With fibre cords plugged in, a finger must still be able to pull an optical module out of a switch, and this is the handle for it. Measured forward from the port face and up from the underside of the module's nose, two steel ears stand at 8.25 to 8.65 mm each side of the middle, 3.65 to 11.0 mm high, and end 10.2 mm forward. Each has two 2.0 mm holes, 7.2 mm forward, at heights of 5.5 and 9.1 mm. The cords leave at ±3.125 mm, 7.5 mm high, and a dust plug 13.4 mm wide must fit between the sides. The pull is up to 30 N, at 0 to 70 °C. The handle may be 21 mm wide and 13.5 mm high and may reach 57 mm forward. We make 50,000 a year.

A loop leaves room for the cords' plugs between its sides, and the grip lies below the cords. I mould it in TPU directly over the ears, which saves rivets and an assembly step. The plastic fills the four holes: 30 N over eight shear faces of 3.14 mm² is 1.2 MPa.

Cheeks 1.8 mm thick leave 0.7 mm of plastic on each face of the 0.4 mm ears. The whole is 18.7 mm wide there, with 15.1 mm clear between the cheeks for the dust plug.

Two straps, 1.5 mm wide and 3.3 mm high, run forward and sweep down, so the grip's top is 3.9 mm below the cords' axes. At 30 N they see about 3.2 MPa.

The finger opening ends 34.9 mm from the port face and the tab 45.3 mm from it. The finger pad is sunk from both sides to a 1.6 mm web, and its rim stops a fingertip from slipping off.

The model, in CadQuery:

```python
"""Pull tab. y runs forward from the module's inner end, so the port face is at y = 77.3; z runs up from the underside of the nose. The steel ears are part of the module's release slider."""

from math import sqrt
import cadquery as cq

WIDTH = 18.35
SIDE = WIDTH / 2
NOSE_Z = 12.1
OUTER_DRAFT = 0.5
CORE_R = 0.5
PLAY = 0.1
STRIP = 0.4
SLIDE_PLAY = 0.15
GROOVE_Z = (3.5, 9.3)
ARM_Z = (GROOVE_Z[0] + SLIDE_PLAY, GROOVE_Z[1] - SLIDE_PLAY)
EAR_X, EAR_Y = 8.45, (80.6, 87.5)  # middle of the strip
EAR_Z, KEY_D, KEY_Y, KEY_Z = 11.0, 2.0, 84.5, (5.5, 9.1)  # holes that key the pull tab
TAB_END, TAB_R, TAB_EDGE_R = 122.6, 4.0, 0.4
CHEEK_X, CHEEK_Y, CHEEK_Z = (7.55, 9.35), (81.2, 89.4), (1.9, NOSE_Z)  # within the nose's envelope of SFF-8661
STRAP_W, STRAP_H, STRAP_ROOT_Z = 1.5, 3.3, 6.1
STRAP_LINE = [(CHEEK_Y[1], 2.0), (99.5, 3.3), (117.5, 0.3)]  # lower edge: root, crest, end of the sweep
LOOP_END, LOOP_R = 112.2, 1.8
GRIP_RIM, GRIP_R, GRIP_Z = 2.0, 1.8, (1.3, 2.9)
TAB_PARTING = ARM_Z[0] - STRAP_LINE[0][1]  # above the strap's lower edge: level with the lower edge of the slider's ears


def rectangle(x, y):
    """Corners from x[0] to x[1] (or to each side of the middle) and y[0] to y[1]."""
    x0, x1 = x if isinstance(x, tuple) else (-x, x)
    return [(x1, y[0]), (x1, y[1]), (x0, y[1]), (x0, y[0])]


def prism(x, y, z0, z1, r, taper=0):
    """A rectangle with corners r, extruded from z0 to z1, narrowing by taper."""
    return (
        cq.Workplane("XY", origin=((x[0] + x[1]) / 2, (y[0] + y[1]) / 2, z0))
        .rect(x[1] - x[0] - 2 * r, y[1] - y[0] - 2 * r)
        .offset2D(r)
        .extrude(z1 - z0, taper=taper)
    )


def slider_ears():
    """The release slider's ears, with the holes that key the pull tab."""
    ear = (
        cq.Workplane("YZ", origin=(EAR_X - STRIP / 2, 0, 0))
        .polyline(rectangle(EAR_Y, (ARM_Z[0], EAR_Z)))
        .close()
        .pushPoints([(KEY_Y, z) for z in KEY_Z])
        .circle(KEY_D / 2)
        .extrude(STRIP)
    )
    return ear, ear.mirror("YZ")


def tab_moulding():
    root_y, (end_y, end_z), inner = CHEEK_Y[1] - 2, STRAP_LINE[-1], SIDE - STRAP_W
    root, crest, end = STRAP_LINE
    root_z = root[1]
    arc_y, arc_z, arc_r = CHEEK_Y[1] + 1.5, STRAP_ROOT_Z + 2, 2

    # strap and grip seen from the side: up to a crest, then down to the grip
    tab = (
        cq.Workplane("YZ", origin=(-WIDTH, 0, 0))
        .moveTo(*root)
        .spline([crest], tangents=[(1, 0), (1, 0)], includeCurrent=True)
        .spline([end], tangents=[(1, 0), (1, 0)], includeCurrent=True)
        .lineTo(TAB_END + 1, end_z)
        .lineTo(TAB_END + 1, end_z + STRAP_H)
        .lineTo(end_y, end_z + STRAP_H)
        .spline([(crest[0], crest[1] + STRAP_H)], tangents=[(-1, 0), (-1, 0)], includeCurrent=True)
        .spline([(arc_y, STRAP_ROOT_Z)], tangents=[(-1, 0), (-1, 0)], includeCurrent=True)
        .threePointArc((arc_y - arc_r / sqrt(2), arc_z - arc_r / sqrt(2)), (arc_y - arc_r, arc_z))
        .lineTo(root_y, arc_z)
        .lineTo(root_y, root_z)
        .close()
        .extrude(2 * WIDTH)
    )

    # outline and loop seen from above
    plan = cq.Workplane("XY", origin=(0, 0, -1))
    outline = (
        plan.polyline(rectangle(SIDE, (CHEEK_Y[0], TAB_END))).close()
        .extrude(NOSE_Z)
        .edges("|Z and >Y").fillet(TAB_R)
    )
    loop = (
        cq.Workplane("XY", origin=(0, 0, -1))
        .polyline(rectangle(inner, (CHEEK_Y[0], LOOP_END))).close()
        .extrude(NOSE_Z)
        .edges("|Z and >Y").fillet(LOOP_R)
    )
    tab = tab.intersect(outline.cut(loop))

    # outer edges of the strap and the grip
    tab = (
        tab.edges("not |Z")
        .filter(lambda e: abs(e.Center().x) > SIDE - PLAY or e.Center().y > end_y + PLAY)
        .fillet(TAB_EDGE_R)
    )

    # finger pad, sunk from both sides
    grip_x = (GRIP_RIM - SIDE, SIDE - GRIP_RIM)
    grip_y = (LOOP_END - 2 * GRIP_R - LOOP_R, TAB_END - GRIP_RIM)
    tab = tab.cut(prism(grip_x, grip_y, GRIP_Z[1], NOSE_Z, GRIP_R))
    tab = tab.cut(prism(grip_x, grip_y, GRIP_Z[0], -1, GRIP_R))

    # cheeks over the slider's ears
    for z, face in zip(CHEEK_Z, ("<Z", ">Z")):
        cheek = prism(CHEEK_X, CHEEK_Y, root_z + TAB_PARTING, z, CORE_R, OUTER_DRAFT)
        cheek = cheek.faces(face).edges().fillet(TAB_EDGE_R)
        tab = tab.union(cheek).union(cheek.mirror("YZ"))
    return tab


tab = tab_moulding()
for ear in slider_ears():
    tab = tab.cut(ear)

result = tab
```
